The top eye of a scooter shock absorber turns on a bush, and this part is the middle layer in it. It sits between a steel shell, 20 mm inside and 16 mm long, and a steel sleeve, 16.5 mm outside and 20 mm long. Both share one axis and one middle plane. The sleeve is clamped to the frame by a bolt; the shell moves with the shock absorber. Nothing else joins the two, so this part must also keep them together endways.

Load across the axis: 700 N steady, 3,500 N when the suspension bottoms. The shell rocks about the bolt, up to 5 degrees each way at every bump. Expect rain, salt and grit, with no greasing. We need 1,500 a year.

The part must carry load, twist with every bump and hold two steel tubes together without grease, so I use natural rubber, moulded between shell and sleeve and bonded to both. Nothing slides, so grit has nothing to wear.

The tubes fix the diameters at 20 and 16.5 mm, a layer 1.75 mm thick. A twist of 5 degrees (0.0873 rad) shears the rubber most at the sleeve, by 2 × 0.0873 / (1 − (16.5 / 20)²) = 0.55, or 55%, which bonded rubber can take.

The length is mine to choose. At 15 mm it stops 0.5 mm inside each end of the shell, which leaves some room to bulge under load. Over the sleeve's projected area the steady load gives 700 / (16.5 × 15) = 2.8 MPa. Bottoming gives 14 MPa for a moment; that and the bond's life need a test. Plain square ends need no undercut in the mould.

CAD program (FreeCAD, mm):

```python
"""Eye rubber."""

import FreeCAD as App
import Part
from FreeCAD import Vector

SHELL_BORE = 20
SLEEVE_D = 16.5
RUBBER_L = 15

base = Vector(0, 0, -RUBBER_L / 2)
outer = Part.makeCylinder(SHELL_BORE / 2, RUBBER_L, base)
inner = Part.makeCylinder(SLEEVE_D / 2, RUBBER_L, base)

result = outer.cut(inner)
Part.show(result)
```
